When a gripper draws a file box off a shelf, something must carry its lower edge and keep it upright. That is this part, one per gripper, 60 a year.

It sits on the gripper's bottom plate. Take z from that plate's top and x from the tool axis, with the front at negative x. The plate is 62 mm wide at the front and ends at x −198; the gripper's side frames begin at x −38. M4 threads are at x −99 and −70, y ±17.

The box slides on nine steel pins, 5 m6 × 60, lying crosswise at z 15, every 12 mm from x −160 to −64. Nothing but your part holds them. A printed ramp, 44 mm wide, lies ahead of the pins.

Boxes are up to 45 mm thick and 3 kg. As the arm swings, a box may lean sideways with 30 N.

The part needs a floor to screw down, and two walls that hold the pins and steady the box. That is a channel, bent from one laser-cut blank of 3 mm 5052-H32, an alloy that takes a 3 mm inside radius.

It is 62 mm wide outside, like the plate, and 56 mm inside, so a 45 mm box has 5.5 mm each side. It runs from x −198 to −48. The walls are 49 mm high, 31.5 mm above the pins' tops. A push of 30 N, spread along their upper edge, gives about 6 MPa at the bend, and still only about 8 MPa through the row of pin holes in the wall with the recess.

The pins are held by their fit alone, so the holes are reamed to 4.98 mm. That is done after bending, through both walls in line; holes finished in the flat wouldn't line up well enough. The 60 mm pins end within the walls, so nothing sticks out. A recess 0.5 mm deep is milled round the row on one outer face. The four M4 holes are 4.5 mm. The pin at x −100 lies right over the two screws at x −99 and bars the way of their key, and the pins on either side of x −70 leave 7 mm between them, too little for the 7.6 mm button heads of the two screws there. So the channel is screwed down before any pin is pressed in, and the pin at x −100 is driven out before the channel comes off.

The model, in build123d:

```python
"""Lower guide."""

import math
from build123d import *

CLEAR = {2: 2.4, 2.5: 2.9, 3: 3.4, 4: 4.5, 5: 5.5, 6: 6.6, 8: 9, 10: 11}  # ISO 273 medium
GUIDE_X, GUIDE_W, GUIDE_H, GUIDE_T, UPPER_GUIDE_T, GUIDE_FEET = (-198, -48), 62, 49, 3, 2, [(x, y) for x in (-99, -70) for y in (-17, 17)]
GLIDE_PINS = [-160 + 12 * k for k in range(9)]
GLIDE_PIN_Z = 15
GLIDE_RECESS = (114, 14, 0.5)
GLIDE_PIN_HOLE = 4.98  # reamed under size, as only their fit keeps the pins in
CAMERA_X = -171
CAMERA_SCREWS = (-14, 14)
CAMERA_LEAD = (-140, 12)
GROMMET_D = 9
SUB = Mode.SUBTRACT
Y = Vector(0, 1, 0)


def facing(at, z, x=None):
    """A place at a point, with its z along a direction."""
    return Location(Plane(Vector(at), x_dir=x, z_dir=z))


def level(points, z, up=1):
    return [facing((x, y, z), (0, 0, up), (1, 0, 0)) for x, y in points]


def rod(d, z0, z1, mode=Mode.ADD):
    with Locations((0, 0, (z0 + z1) / 2)):
        Cylinder(d / 2, abs(z1 - z0), mode=mode)


def holes(places, d, depth):
    """Holes that run down the -z of each place."""
    with Locations(*places):
        rod(d, -depth, 0.05, SUB)


def outline(corners):
    """A face from corners (a, b); a third number is a chamfer, or if negative a radius."""
    points = [Vector(c[0], c[1]) for c in corners]
    marks = []
    for k, (p, corner) in enumerate(zip(points, corners)):
        u, v = (points[k - 1] - p).normalized(), (points[(k + 1) % len(points)] - p).normalized()
        size, half = corner[2] if len(corner) > 2 else 0, math.acos(max(-1, u.dot(v))) / 2
        back = size if size >= 0 else -size / math.tan(half)
        middle = p + (u + v).normalized() * (size - size / math.sin(half)) if size < 0 else None
        marks.append((p + u * back, middle, p + v * back))
    edges = []
    for (a, middle, b), (following, _, _) in zip(marks, marks[1:] + marks[:1]):
        if (b - a).length > 1e-6:
            edges.append(Edge.make_three_point_arc(a, middle, b) if middle is not None else Edge.make_line(a, b))
        if (following - b).length > 1e-6:
            edges.append(Edge.make_line(b, following))
    return Face(Wire(edges))


def strip(line, t, r):
    """The section of bent sheet: t thick, left of the line, with inside radius r at every corner."""
    points = [Vector(*p) for p in line]
    ways = [(b - a).normalized() for a, b in zip(points, points[1:])]
    right, left = [], []
    for p, u, v in zip(points, ways[:1] + ways, ways + ways[-1:]):
        n, m, turn = Vector(-u.Y, u.X), Vector(-v.Y, v.X), u.cross(v).Z
        q = p + (n + m) * (t / (1 + n.dot(m)))
        radii = (0, 0) if abs(turn) < 1e-9 else (r + t, r) if turn > 0 else (r, r + t)
        right.append((p.X, p.Y, -radii[0]))
        left.append((q.X, q.Y, -radii[1]))
    return outline(right + left[::-1])


def pull(face, z0, z1, plane=Plane.XY, mode=Mode.ADD):
    """Extrudes a face between two heights over a plane."""
    extrude(plane.offset(z0) * face, amount=z1 - z0, dir=plane.z_dir, mode=mode)


def rounded(a, b, r, at=(0, 0)):
    return outline([(at[0] + x * a / 2, at[1] + y * b / 2, -r) for x, y in ((-1, -1), (1, -1), (1, 1), (-1, 1))])


CAMERA_FEET = [(CAMERA_X, y) for y in CAMERA_SCREWS]


def make_guide(lower):
    """A channel that steadies the box; its back lies on z = 0."""
    w, t = GUIDE_W / 2, GUIDE_T if lower else UPPER_GUIDE_T
    with BuildPart() as guide:
        pull(strip([(-w, GUIDE_H), (-w, 0), (w, 0), (w, GUIDE_H)], t, t), *GUIDE_X, Plane.YZ)
        holes(level(GUIDE_FEET + ([] if lower else CAMERA_FEET), t), CLEAR[4], t)
        if lower:
            holes([facing((x, w, GLIDE_PIN_Z), (0, 1, 0)) for x in GLIDE_PINS], GLIDE_PIN_HOLE, GUIDE_W)
        else:
            holes(level([(CAMERA_LEAD[0], -CAMERA_LEAD[1])], t), GROMMET_D, t)
    return guide.part


def glide_recess():
    return Plane.XZ.offset(GUIDE_W / 2) * rounded(*GLIDE_RECESS[:2], 3.5, (GLIDE_PINS[len(GLIDE_PINS) // 2], GLIDE_PIN_Z))


with BuildPart() as guide:
    add(make_guide(True))
    extrude(glide_recess(), amount=GLIDE_RECESS[2], dir=Y, mode=SUB)

result = guide.part
```
